A hand-worn motion reader needs a link that joins an upright bar to the cuff on a finger, through two free parallel hinges 54 mm apart. Both neighbours end in eyes whose faces lie in one plane, the datum; from each eye a 3 mm steel pin stands out 4.9 mm, must be held fast in this link, and must not let the eye bind. As the finger closes, the centre of its middle joint, 8.7 mm in radius, comes within 11.3 mm of the line between the hinges; the link carries 0.2 N along its length, works indoors next to the skin, and is needed 40 times a year.

The finger sets the depth: 11.3 - 8.7 = 2.6 mm is free below the hinge line. A bar 4.2 mm high uses 2.1 mm of it and leaves 0.5 mm, so a straight bar just clears.

It is printed flat in PLA with its layers lengthwise. The section is 4 × 4.2 mm with 1.2 mm rounded edges, far more than 0.2 N needs.

Each end is a closed dome, 6.6 mm across and 7 mm long, so no metal shows on that side. Its blind hole is 4.7 mm deep. With the pin on the hole's floor, 0.2 mm stays open between bar and eye, so the floor sets the end play. The hole is drawn at 3.2 mm, since small blind holes print 0.1 to 0.2 mm undersize, and a small cone at its mouth keeps squeezed-out glue away from the running eye. Both domes point up in the print, so neither needs support.

The model, in build123d:

```python
"""Forward bar. Its hinges run along y, at x = 0 and x = -54; the datum, the plane of the eyes' faces, is y = 2.2, and the domes point to -y."""

from build123d import *

LEAD_IN = 0.3
BAR_W, BAR_T, BAR_EDGE, BAR_BLEND = 4, 4.2, 1.2, 2
EYE_D = 6.6
SIDE_PLAY = 0.2
PIN_L = 10
EYE_L = 5
HEAD_PLAY = 0.1
PRINTED_SEAT, SEAT_DEPTH = 3.2, PIN_L - EYE_L - SIDE_PLAY - HEAD_PLAY  # blind holes print 0.1 to 0.2 small
DOME = (7, 3.1)
FORWARD_L = (47, 54, 54, 42)
MIN, MID, MAX = Align.MIN, Align.CENTER, Align.MAX
UP = (MID, MID, MIN)


def boss(place, diameter, length, crown):
    """A round end of a bar along z of the place, with a broken edge at its foot and a rounded crown."""
    with BuildPart() as end:
        Cylinder(diameter / 2, length, align=UP)
        fillet(end.edges().group_by(Axis.Z)[-1], crown)
        chamfer(end.edges().group_by(Axis.Z)[0], LEAD_IN)
    return place * end.part


def pin_seat(place):
    """A dome's blind hole; its lead-in also keeps the glue from the running eye."""
    with BuildPart() as plug:
        Cylinder(PRINTED_SEAT / 2, SEAT_DEPTH, align=UP)
        Cone(PRINTED_SEAT / 2 + LEAD_IN, PRINTED_SEAT / 2, LEAD_IN, align=UP)
    return place * plug.part


def across(x, side=1, start=BAR_W / 2):
    """Place on a bar's flank, with z through its width toward that side."""
    return Pos(x, -side * start, 0) * Rot(-90 * side, 0, 0)


def bar_outline(length, first_d):
    """A bar along -x with an eye at each end."""
    with BuildSketch() as outline:
        Rectangle(length, BAR_T, align=(MAX, MID))
        Circle(first_d / 2)
        with Locations((-length, 0)):
            Circle(EYE_D / 2)
        fillet(outline.vertices().filter_by(lambda v: abs(v.Y) > 1), BAR_BLEND)
    return outline.sketch


def plain_bar(length, first_d):
    with BuildPart() as bar:
        with BuildSketch(Plane.XZ):
            add(bar_outline(length, first_d))
        extrude(amount=BAR_W / 2, both=True)
        fillet(bar.edges().group_by(Axis.Y)[0] + bar.edges().group_by(Axis.Y)[-1], BAR_EDGE)
    return bar.part


length = FORWARD_L[1]

ends = [across(x, -1) for x in (0, -length)]
with BuildPart() as bar:
    add(plain_bar(length, EYE_D))
    add([boss(end, EYE_D, *DOME) for end in ends])
    add([pin_seat(end) for end in ends], mode=Mode.SUBTRACT)

result = bar.part
```
